A pallet jack's last gear stage needs its large wheel. The wheel sits on a 30 mm shaft with an 8 x 7 mm key, 56 mm long, and turns it a quarter turn each way at 60 degrees a second.

It runs between two plates, each 15 mm thick and 32 mm apart. Each plate has a bronze bush of 50 mm bore, as long as the plate is thick, and the bushes take the tooth load. The mating pinion has 14 teeth of module 3, a profile shift of +0.3 and its axis 63 mm away; the ratio is 2:1. The machine's underside lies 45 mm below the wheel's axis.

Torque is 305 N m when lifting a full pallet. If one side of the jack jams, this wheel can see 880 N m. It works in a dusty hall. Quantity: 400 a year.

The ratio gives 28 teeth, and a shift of -0.3 balances the pinion's and keeps the 63 mm centres. The tip diameter becomes 88.2 mm, 0.9 mm inside the machine's underside.

The teeth are 30 mm wide. Lifting a pallet puts 305 / 0.042 = 7.3 kN on them, about 270 MPa at the root; a jam gives nearly three times that. So the wheel is 16MnCr5, hobbed and case-hardened.

The journals are part of the wheel, hardened with it and ground to 49.95 mm. They carry about 5 MPa in the bushes and keep the tooth load off the shaft. Beside the teeth, 60 mm collars run against the plates with 0.3 mm of float in all.

The keyway is broached right through and leaves 6.2 mm of wall under the journals. In a jam the key is pressed at about 410 MPa, so it must be checked afterwards.

The model, in FreeCAD:

```python
"""Jack gear. Z runs along its axis, from the outer face of one of the two plates."""

import math
import FreeCAD as App
import Part
from FreeCAD import Vector

BACKLASH = 0.12
JACK_D = 30
JACK_MODULE = 3
JACK_TEETH = 28
JACK_SHIFT = 0.3
CHEEK_T = 15
CHEEK_GAP = 32
JACK_GEAR_W, JOURNAL_D = 2 * CHEEK_T + CHEEK_GAP, 50
KEYS = {14: (5, 5, 3), 16: (5, 5, 3), 20: (6, 6, 3.5), 30: (8, 7, 4)}
RUN = 0.05
UP = Vector(0, 0, 1)


def half_section(start, outside, inside, lead=0.5):
    """The section of a turned piece, from steps of (diameter, end along Z) outside and inside. Edges get a lead-in, except on steps as short as the collars."""
    def run(steps):
        ends = [start, *[z for _, z in steps]]
        return [Vector(d / 2, 0, z) for k, (d, _) in enumerate(steps) for z in ends[k:k + 2]]

    corners, points = run(outside) + run(inside)[::-1], []
    for a, b, c in zip([corners[-1], *corners], corners, [*corners[1:], corners[0]]):
        back, on = a - b, c - b
        if back.cross(on).y > 0 and min(back.Length, on.Length) > 2.6 * lead:
            points += [b + way * (lead / way.Length) for way in (back, on)]
        else:
            points.append(b)
    return Part.Face(Part.makePolygon([*points, points[0]]))


def keyway(d, start, end):
    """In a hub, toward +X."""
    width, height, depth = KEYS[d]
    return Part.makeBox(d / 2 + height - depth + 0.3, width, end - start, Vector(0, -width / 2, start))


def gear_outline(module, teeth, shift=0):
    """Involute teeth of 20 degrees, a little wider at the root; the first stands on +X."""
    pressure, pitch_r = math.radians(20), module * teeth / 2
    base, tip, root = pitch_r * math.cos(pressure), pitch_r + module * (1 + shift), pitch_r - module * (1.25 - shift)
    involute = lambda a: math.tan(a) - a
    half = (math.pi * module / 2 + 2 * shift * module * math.tan(pressure) - BACKLASH) / (2 * pitch_r) + involute(pressure)
    middle, step, edges = 0.55 * base + 0.45 * tip, 2 * math.pi / teeth, []
    polar = lambda r, a: Vector(r * math.cos(a), r * math.sin(a), 0)
    flank = lambda r, k, side: polar(r, k * step + side * (half - involute(math.acos(min(base / r, 1))) + 0.07 * module / r * (r < base)))
    for k in range(teeth):
        edges += [
            Part.LineSegment(flank(root, k, -1), flank(base, k, -1)).toShape(),
            Part.Arc(*[flank(r, k, -1) for r in (base, middle, tip)]).toShape(),
            Part.Arc(flank(tip, k, -1), polar(tip, k * step), flank(tip, k, 1)).toShape(),
            Part.Arc(*[flank(r, k, 1) for r in (tip, middle, base)]).toShape(),
            Part.LineSegment(flank(base, k, 1), flank(root, k, 1)).toShape(),
            Part.Arc(flank(root, k, 1), polar(root, (k + 0.5) * step), flank(root, k + 1, -1)).toShape(),
        ]
    return Part.Face(Part.Wire(edges))


def tooth_gaps(module, teeth, start, end, shift=0):
    """The gaps, out of a blank of the tip diameter."""
    outline = gear_outline(module, teeth, shift).translated(UP * start)
    disc = Part.makeCylinder(module * (teeth / 2 + 3), end - start, UP * start)
    return disc.cut(outline.extrude(UP * (end - start)))


def tip_d(module, teeth, shift=0):
    return module * (teeth + 2 + 2 * shift)


JACK_GEAR_FACES = (CHEEK_T + 1, CHEEK_T + CHEEK_GAP - 1)

(start, end), journal = JACK_GEAR_FACES, JOURNAL_D - RUN
section = half_section(0, [(journal, start - 0.85), (JOURNAL_D + 10, start), (tip_d(JACK_MODULE, JACK_TEETH, -JACK_SHIFT), end), (JOURNAL_D + 10, end + 0.85), (journal, JACK_GEAR_W)], [(JACK_D, JACK_GEAR_W)])
# The seam of the turned faces lies in a tooth gap and in the keyway
section.rotate(Vector(0, 0, 0), UP, 180 / JACK_TEETH)
gear = section.revolve(Vector(0, 0, 0), UP, 360)
gear = gear.cut(tooth_gaps(JACK_MODULE, JACK_TEETH, start, end, -JACK_SHIFT))
gear = gear.cut(keyway(JACK_D, 0, JACK_GEAR_W))

result = gear
Part.show(result)
```
